Design the member that closes the rear of an unmanned aeroplane's outer wing and carries the aileron's hinges. Distances run outward from its inner end.

- Length 1,598 mm. The skins above and below, to which it is bonded, are 62 mm apart at the inner end and 43 mm at the outer.
- Ribs end against its front face at 0, 987 and 1,596 mm.
- Three hinge brackets stand on its rear face at 13, 980 and 1,585 mm. Each is held by two M4 screws from the front, 5 mm above and below the hinge line's height, with a metal plate of 9 × 22 mm under their heads.
- The hinge line is 38 mm behind the rear face. The aileron's air load is up to about 440 N in all, of which the middle hinge takes some 290 N, up or down. The aileron's pushrod also draws that hinge forward or aft with up to 375 N.
- Outdoor use. The front face lies inside the closed wing, the rear face in the gap ahead of the aileron, which is open to rain. Twelve a year, for left and right.

The worst point is the middle hinge: 290 N at 38 mm twists the spar with 11 N m. A long thin board would be soft under that on its own. But each hinge stands within 13 mm of a rib, so the twist and the rod's pull pass into the rib almost at once, and the board between them only has to hold the skins apart.

That allows 4 mm birch plywood. It bonds well to ribs and skins along its whole edge, and the laser cuts taper and holes in one pass. Its height follows the gap between the skins, from 62 to 43 mm, less a thin glue line at the rear face. The laser cuts the edges square, but the skins spread toward the front, where the glue has to fill about 0.7 mm above and 0.4 mm below. That takes a thickened epoxy.

Six holes of 4.5 mm take the M4 screws, in pairs 10 mm apart. They follow the hinge line and not the board's edge, so the three bushes line up. I cut no lightening holes: the board is already light, and a closed wall keeps rain out of the wing. Its own rear face does get wet, and bare birch plywood swells and rots. So that face, both ends and the screw holes get two coats of epoxy varnish before the hinges go on. The front face and the long edges stay bare, for the glue to ribs and skins. The plain flat shape also serves the other wing when turned over, but its other face then looks to the rear. So six of the twelve boards are varnished on one face, and six on the other.

The model, in FreeCAD:

```python
"""Outer rear spar, where it stands in the left wing: x runs outward from the aeroplane's middle, so the inner end lies at x = 1802.
y is the height over the floor, and z runs through the thickness."""

import math
import FreeCAD as App
import Part
from FreeCAD import Vector

BOND = 0.1  # glue line under a skin
RIB_T = 4
CLEAR = {3: 3.4, 4: 4.5, 5: 5.5, 6: 6.6, 8: 9}  # clearance holes, ISO 273
ROOT_X = 365
TIP_X = 3400
CHORD_Z = 660
ROOT_NOSE, ROOT_TAIL = -320, 320
WING = (ROOT_X, TIP_X, ROOT_NOSE, ROOT_TAIL, -140, 220, CHORD_Z, 0.18, 0.03)
WING_WALL, WING_HINGE_Y, SPLIT_X = 1, 130, 1802  # the lower skin has a joint on the rib at SPLIT_X
SURFACES = {"flap": (602, 1800, 1200, (-35, 0)), "aileron": (1804, 3398, 2800, (-15, 20)), "ruddervator": (107, 954, 800, (-25, 25))}
HINGE_REACH = 38
HINGE_T = 10
HINGE_SCREWS = 5
NOTCH = 20
HINGE_FLANGE = 1
HINGE_PLAY = 0.2
HINGE_FLOAT = 3.2
SET_COLLAR_L = 10
ARM_T = 3


def steps(first, last, count):
    return [first + (last - first) * k / (count - 1) for k in range(count)]


def solve(rising, low, high):
    """Where a rising function passes through 0."""
    for _ in range(40):
        mid = (low + high) / 2
        low, high = (mid, high) if rising(mid) < 0 else (low, mid)
    return mid


def spline(points):
    curve = Part.BSplineCurve()
    curve.interpolate(Points=points, Parameters=[float(k) for k in range(len(points))])
    return curve.toShape()


def inward(surface, u, v):
    along_u = surface(u + 0.5, v) - surface(u - 0.5, v)
    along_v = surface(u, v + 0.002) - surface(u, v - 0.002)
    return along_u.cross(along_v).normalize() * surface.sense


def under(surface, u, v, depth):
    """The point that lies `depth` under the surface, in its section at u."""
    at = u
    for _ in range(5 if depth else 1):
        point = surface(at, v) + inward(surface, at, v) * depth
        miss = u - point.dot(surface.along)
        at += miss
        if abs(miss) < 0.002:
            break
    return point + surface.along * miss


def ordinate(t, side, thick, camber):
    """A four-digit aerofoil at t squared of its chord, as a share of the chord."""
    c = t * t
    half = 5 * thick * (0.2969 * t - 0.126 * c - 0.3516 * c**2 + 0.2843 * c**3 - 0.1 * c**4)
    return half + side * camber * (c * (0.8 - c) / 0.16 if c < 0.4 else (0.2 + c * (0.8 - c)) / 0.36)


def foil(panel, side):
    """The upper (1) or lower (-1) face of the wing."""
    x0, x1, nose0, tail0, nose1, tail1, z, thick, camber = panel

    def surface(x, t):
        f = (x - x0) / (x1 - x0)
        nose, tail = nose0 + (nose1 - nose0) * f, tail0 + (tail1 - tail0) * f
        return Vector(x, nose + (tail - nose) * t * t, z + side * (tail - nose) * ordinate(t, side, thick, camber))

    surface.along, surface.sense = Vector(1, 0, 0), -side
    return surface


def chord_at(panel, side, x, y, depth=0):
    surface = foil(panel, side)
    return solve(lambda t: under(surface, x, t, depth).y - y, 0.1, 1)


def height(panel, side, x, y, depth=0):
    return under(foil(panel, side), x, chord_at(panel, side, x, y, depth), depth).z


def hinge_line(panel, y):
    """On its panel: x runs along the hinge line, through the middle of the panel's thickness."""
    z0, z1 = [(height(panel, 1, x, y) + height(panel, -1, x, y)) / 2 for x in panel[:2]]
    slope = (z1 - z0) / (panel[1] - panel[0])
    return App.Placement(Vector(0, y, z0 - slope * panel[0]), App.Rotation(Vector(0, 1, 0), -math.degrees(math.atan(slope))))


def hinge_xs(name):
    first, last, horn = SURFACES[name][:3]
    inset = NOTCH - HINGE_FLOAT - HINGE_FLANGE - HINGE_T / 2
    return first + inset, horn - ARM_T / 2 - SET_COLLAR_L - HINGE_PLAY - HINGE_FLANGE - HINGE_T / 2, last - inset


def hinge_screw_spots(name):
    line = hinge_line(WING, WING_HINGE_Y)
    return [line.multVec(Vector(x, 0, dz)) for x in hinge_xs(name) for dz in (-HINGE_SCREWS, HINGE_SCREWS)]


name = "aileron"
x0 = SPLIT_X
x1 = TIP_X

# the rear face, which is varnished, lies at z = -2 in the left wing's boards and at z = 2 in the right wing's
rear = -RIB_T / 2
lower, upper = [
    [Vector(x, height(WING, side, x, WING_HINGE_Y - HINGE_REACH, WING_WALL + BOND / 2), rear) for x in steps(x0, x1, 5)]
    for side in (-1, 1)
]
outline = Part.Wire([
    spline(lower),
    Part.LineSegment(lower[-1], upper[-1]).toShape(),
    spline(upper[::-1]),
    Part.LineSegment(upper[0], lower[0]).toShape(),
])
spar = Part.Face(outline).extrude(Vector(0, 0, RIB_T))

holes = [Part.makeCylinder(CLEAR[4] / 2, RIB_T + 2, Vector(p.x, p.z, rear - 1)) for p in hinge_screw_spots(name)]
result = spar.cut(holes)
Part.show(result)
```
